We need a shield across the mouth of a plastic housing, to keep the radiant heat of a 300 °C plate off the controls. Two go into each tool, one behind the other, so 20,000 a year.

They stand in a groove 1.5 mm wide. The room inside is 90 mm high and 25.2 mm across, narrowing by about 0.4 mm in height toward the sides. Six lines cross the shield on its long centre line. Measured from the middle they are: 3 mm leads at -29, -16.5, -11.5, 0 and +29, and a 1.5 mm capillary at +18. All of them arrive with terminals or a bulb already fitted that are far bigger than the line itself, and they are laid in from one open side of the housing. The lines don't pull on the shield. It must also insulate. On the plate's side a loose ceramic tube, 7 mm across, covers the live weld on each of the leads at -29 and +29, and the shield must stop it from sliding back into the housing.

Nothing can be threaded, so each leaf is a comb. The lines drop into its open slots, and a second leaf, turned over, closes them from the other side. Mica sheet of 0.4 mm stands the heat and insulates, and two leaves fit the 1.5 mm groove with play. A steel-rule die cuts outline and slots in one stroke.

The leaf is 88 x 24.4 mm, a little under the room. Three slots of 3.6 mm take the single leads, and the outer two are too narrow for the 7 mm tubes to pass. Two of 10 mm, centred at ±14.5, take the lead pair on one side and the capillary on the other. This pattern is symmetrical, so one die makes both leaves and either end can go up.

Each slot runs 1.8 mm past the centre line. Two facing leaves therefore leave an opening only 3.6 mm high round each line. The webs between slots are 7.7 mm wide, and the corners are rounded.

The part in build123d (millimetres):

```python
"""Heat barrier."""

from build123d import *

HEATER_Y = 29
BARRIER_SIZE = (88, 24.4)
MICA_T = 0.4
LEAD_SLOT, WIDE_SLOT, WIDE_SLOT_Y = 3.6, 10, 14.5  # one wide slot takes the lead pair, the other the capillary
BARRIER_SLOTS = [(-HEATER_Y, LEAD_SLOT), (-WIDE_SLOT_Y, WIDE_SLOT), (0, LEAD_SLOT), (WIDE_SLOT_Y, WIDE_SLOT), (HEATER_Y, LEAD_SLOT)]  # a leaf fits either end up


def outline(corners):
    """A face from (x, y, corner radius)."""
    with BuildSketch() as face:
        Polygon(*[c[:2] for c in corners], align=None)
        for x, y, r in corners:
            if r:
                fillet(face.vertices().sort_by_distance((x, y, 0))[0], r)
    return face.sketch


def about(middle, size):
    return middle - size / 2, middle + size / 2


def barrier_edge():
    """A comb. The second leaf is turned over, and the two close round the capillary and the ready-crimped leads."""
    x, y, reach = BARRIER_SIZE[0] / 2, BARRIER_SIZE[1] / 2, LEAD_SLOT / 2
    slots = [about(*slot) for slot in BARRIER_SLOTS]
    teeth = [corner for a, b in slots for corner in ((a, -y, 1.5), (a, reach, 1.2), (b, reach, 1.2), (b, -y, 1.5))]
    return [*teeth, (x, -y, 1.5), (x, y, 1.5), (-x, y, 1.5), (-x, -y, 1.5)]


with BuildPart() as barrier:
    add(outline(barrier_edge()))
    extrude(amount=MICA_T)

result = barrier.part
```
